A robot's parcel tray swings through 60° on two arms, and only the front arm is driven; this part is their axle and takes half the torque, 7 N m, across to the rear arm. From its middle, each side has a flanged plastic bush with a 10 mm bore from 61.4 to 71.4 mm, then an arm from 71.8 to 84.5 mm. The arms have 10 mm bores in slit hubs that clamp, each with a keyway for a 3 × 3 × 10 key, and both must point the same way. The push rod loads the front arm with 210 N, 92 mm from the middle. It runs dry in cardboard dust, and 1,000 are needed a year.

Twist between the arms lets the tray's rear corner sag, so the middle stays thick. The shaft is 12.7 mm bright bar for 118 mm, with only the ends turned to 9.96 mm. At 7 N m it twists about 0.45° between the arms; a plain 10 mm shaft would twist nearly twice as far.

The rod overhangs the bush by 20.6 mm: 210 N × 20.6 mm gives about 45 MPa of bending in the journal, which is low for 303. That steel turns well and doesn't rust in a dry bush.

The shoulders stop 2.4 mm short of the bushes, so they never rub; the clamped arms set the end play. Both keyways are milled in one set-up, which keeps the arms in line, while the clamps carry the torque. The ends stand 2 mm out of the arms and are chamfered for entry.

CAD program (build123d, mm):

```python
"""Hinge shaft."""

from build123d import *

BULKHEAD_Y = 60
BULKHEAD_T = 3.42
SLIP, CHAMFER = 0.04, 0.5  # play of a slip fit, and the lead-in on every seat
BLOCK_T = 7
BUSH_FLANGE_T = 1
SHAFT_D, HINGE_BAR_D, HINGE_END, END_PLAY = 10, 12.7, 2, 0.4  # each arm is clamped against a feeler, wherever the stack of sheets puts it
KEY_W = 3
KEY_L = 10
KEY_SEAT = 1.8
ARM_T = 12.7
OUTER_Y = BULKHEAD_Y + BULKHEAD_T
ARM_IN_Y = OUTER_Y + BLOCK_T + BUSH_FLANGE_T + END_PLAY
ARM_Y, ARM_OUT_Y = ARM_IN_Y + ARM_T / 2, ARM_IN_Y + ARM_T


def outline(*points, rounds=(), chamfers=()):
    """A polygon; rounds and chamfers are (size, index, index, ...)."""
    with BuildSketch() as s:
        area = sum(a[0] * b[1] - b[0] * a[1] for a, b in zip(points, points[1:] + points[:1]))
        Polygon(*(points if area > 0 else points[::-1]), align=None)
        for blend, groups in ((fillet, rounds), (chamfer, chamfers)):
            for size, *which in groups:
                blend([s.vertices().sort_by_distance((*points[k], 0))[0] for k in which], size)
    return s.sketch


HINGE_SHOULDER, HINGE_HALF = BULKHEAD_Y - 1, ARM_OUT_Y + HINGE_END

r = (SHAFT_D - SLIP) / 2
with BuildPart() as p:
    with BuildSketch(Plane.XZ):
        add(outline((0, 0), (HINGE_BAR_D / 2, 0), (HINGE_BAR_D / 2, HINGE_SHOULDER), (r, HINGE_SHOULDER), (r, HINGE_HALF), (0, HINGE_HALF), chamfers=[(CHAMFER, 4)]))
    revolve(axis=Axis.Z)
    with BuildSketch(Plane.YZ.offset(SHAFT_D / 2 - KEY_SEAT)), Locations((0, ARM_Y)):
        SlotOverall(KEY_L, KEY_W, rotation=90)
    extrude(amount=KEY_SEAT, mode=Mode.SUBTRACT)
    mirror(about=Plane.XY)

result = p.part
```
